Six of these pins per robot, 900 a year, hold the ends of its rods. Each is fixed in one lug only and carries a swinging eye beside it.

Datum: the lug's outer face; distances run toward the eye.

- Lug: 55 mm thick, 50 mm bore, four M6 threads on an 85 mm circle in its outer face.
- Eye: from 59 to 131 mm, with two tapered bearings of 40 mm bore and 19 mm width, at 70 to 89 and 101 to 120 mm.
- A lip seal runs on 50 mm between 59 and 70 mm.
- A KM8 lock nut with a tab washer (6 mm tab) goes on behind the outer bearing and sets the preload.
- A cap leaves room up to 134 mm.
- Worst load: 138 kN across the pin, at the eye's middle, when an emergency stop puts 24.5 kN m on the crank and its pin has only 178 mm of lever to the rod. The drive itself gives 51 kN at most.
- The pin must come out without disturbing the lug.

The overhang decides the material. At the step down to 40 mm, 138 kN acts 25 mm away: 3.45 kN m on 6,280 mm³ is about 550 MPa. At the lug's face it is about 450 MPa on 50 mm. 42CrMo4 that is quenched and tempered after rough turning yields at 650 MPa in a shank of this size, so it carries an emergency stop, but with a factor of only 1.2. A bar thick enough for the 100 mm flange, tempered before turning, is only sure of 550 MPa, which leaves no margin. The drive's own 51 kN makes about 200 MPa at the step. So the pin is rough-turned, quenched and tempered, and turned to size; then its slot is milled and its four holes are drilled.

The inside corner at the step down to 40 mm has a radius of 0.8 mm. The stress is highest there, and repeated loads could crack the pin at a sharp corner. The bearing's own corner of 1 mm clears the radius, so the bearing still seats on the shoulder.

The diameters step down from the flange, so everything goes on from one end. A 49.96 mm part slides into the lug and serves the seal. Next, 40.02 mm grips the inner bearing. The rest is 39.99 mm, on which the outer bearing slides, so the nut can set the preload.

A flange of 100 by 10 mm seats on the lug, with four screw heads sunk 6 mm into it. A slot 7 mm wide and 3.5 mm deep at the far end takes the washer's tab. The pin ends at 132 mm, clear of the cap.

The model, in CadQuery:

```python
"""Rod pin. The flange's face on the lug is z = 0 and the pin runs toward -z, so the brief's distances are negative here."""

import cadquery as cq

LEAD_IN = 1
PLAY = 0.04
TIGHT = 0.02  # on the seat of a bearing ring
SLIDE = 0.01
CLEAR, SINK = 6.6, 11  # M6 screws: through hole and counterbore
BORE, WIDTH, INSET, SHAFT = 40, 19, 11, 50  # 32008, KM8, MB8
WASHER_TAB = 6
TAB_SLOT_DEPTH = 3.5
EYE_W = 72
LUG = 55
GAP = 4
CAP_D, CAP_T, CAP_SINK = 100, 10, 6
CAP_PCD, CAP_SCREWS, CAP_START = 85, 4, 45  # a circle of screws

PIN_SHOULDER = LUG + GAP + INSET
PIN_L = LUG + GAP + EYE_W + 1
THREAD_L = 16  # under a lock nut
ROOT_R = 0.8  # in the corner at the inner bearing's shoulder; the bearing's own corner is 1

thread_r = (BORE - SLIDE) / 2
seat_r = (BORE + TIGHT) / 2
shaft_r = (SHAFT - PLAY) / 2
cap_r = CAP_D / 2

# A shaft along z, with its outer edges chamfered
pin = (
    cq.Workplane("XZ")
    .moveTo(0, -PIN_L)
    .lineTo(thread_r - LEAD_IN, -PIN_L)
    .lineTo(thread_r, -PIN_L + LEAD_IN)
    .lineTo(thread_r, -PIN_SHOULDER - WIDTH)
    .lineTo(seat_r, -PIN_SHOULDER - WIDTH)
    .lineTo(seat_r, -PIN_SHOULDER - ROOT_R)
    .tangentArcPoint((seat_r + ROOT_R, -PIN_SHOULDER), relative=False)
    .lineTo(shaft_r - LEAD_IN, -PIN_SHOULDER)
    .lineTo(shaft_r, -PIN_SHOULDER + LEAD_IN)
    .lineTo(shaft_r, 0)
    .lineTo(cap_r - LEAD_IN, 0)
    .lineTo(cap_r, LEAD_IN)
    .lineTo(cap_r, CAP_T - LEAD_IN)
    .lineTo(cap_r - LEAD_IN, CAP_T)
    .lineTo(0, CAP_T)
    .close()
    .revolve(360, (0, 0, 0), (0, 1, 0))
)

# The slot for a tab washer, on +x, in the thread that ends at z = -PIN_L
tab_w = WASHER_TAB + 1
tab_slot = (
    cq.Workplane("YZ", origin=(BORE / 2 - TAB_SLOT_DEPTH, 0, -PIN_L))
    .slot2D(2 * THREAD_L + tab_w, tab_w, 90)
    .extrude(TAB_SLOT_DEPTH + 1)
)
pin = pin.cut(tab_slot)

# Flange holes
result = (
    pin.faces(">Z")
    .workplane(origin=(0, 0, CAP_T))
    .polarArray(CAP_PCD / 2, CAP_START, 360, CAP_SCREWS)
    .cboreHole(CLEAR, SINK, CAP_SINK)
)
```
